The rear ball bearing of a servo motor has to slide along as the shaft warms, but its housing is die-cast aluminium and would wear. This part gives the bearing a lasting seat.

- Bearing: 47 mm outside, 14 mm wide, pushed by a wave washer of 46 mm outside diameter that lies behind it.
- Housing: an aluminium hub of 58 mm outside diameter, bored to suit this part, 17 mm deep to a shoulder.
- The bearing enters from the open end and sits 1 mm inside it.
- Load: 735 N radial, at up to 3000 r/min.
- It must stay tight in the hub up to 140 °C.
- The seat must run true to the housing's spigot.
- Needed: 20,000 a year.

Steel matches the bearing ring's expansion and resists the sliding that would wear aluminium. A plain ring in S235 is turned from tube, inside and outside in one holding, so both diameters are concentric.

The finished bore is 47.02 mm, which lets the bearing slide. The outside is 51.08 mm for a 51 mm hub bore. Aluminium outgrows steel by about 51 × 9.8 × 10⁻⁶ × 120 = 0.06 mm between 20 and 140 °C, so 0.02 mm of grip is left at the limit. The finished wall is 2 mm, and the hub keeps 3.5 mm round it.

At 17 mm the liner fills the hub's depth and guides both bearing and washer. A 0.5 mm chamfer at the mouth leads the bearing in, and one outside leads the liner into the hub. The bore gets its last cut after shrinking in, true to the spigot. A liner turned straight to 47.02 mm would lack the metal for that cut, because shrinking in closes the bore by only about 0.03 mm, or 0.015 mm a side. So the liner is first turned to a bore of 46.6 mm, which leaves about 0.2 mm a side, and the model shows it in that state. The chamfer at its mouth is turned 0.7 mm deep, so that 0.5 mm is left after the cut.

The model, in CadQuery:

```python
"""Bearing liner, as turned for shrinking in."""

import cadquery as cq

LEAD_IN = 0.5
LINER_D, LINER_L, LINER_GRIP = 51, 17, 0.08  # shrunk in, tight to 180 C, and then finish-bored true to the spigot
REAR_BEARING = (20, 47, 14)
SLIP = 0.02
BORE_STOCK = 0.21  # a side, for the last cut after shrinking in

LINER_BORE = REAR_BEARING[1] + SLIP  # after the last cut
TURNED_R = LINER_BORE / 2 - BORE_STOCK
LINER_OUTSIDE = [((LINER_D + LINER_GRIP) / 2, 0), ((LINER_D + LINER_GRIP) / 2, LINER_L - LEAD_IN), (LINER_D / 2 - LEAD_IN, LINER_L)]
LINER_INSIDE = [(TURNED_R, LINER_L), (TURNED_R, LEAD_IN + BORE_STOCK), (LINER_BORE / 2 + LEAD_IN, 0)]  # the last cut leaves the mouth its full lead-in

liner = (
    cq.Workplane("XZ")
    .polyline(LINER_OUTSIDE + LINER_INSIDE)
    .close()
    .revolve(360, (0, 0, 0), (0, 1, 0))
)

result = liner
```
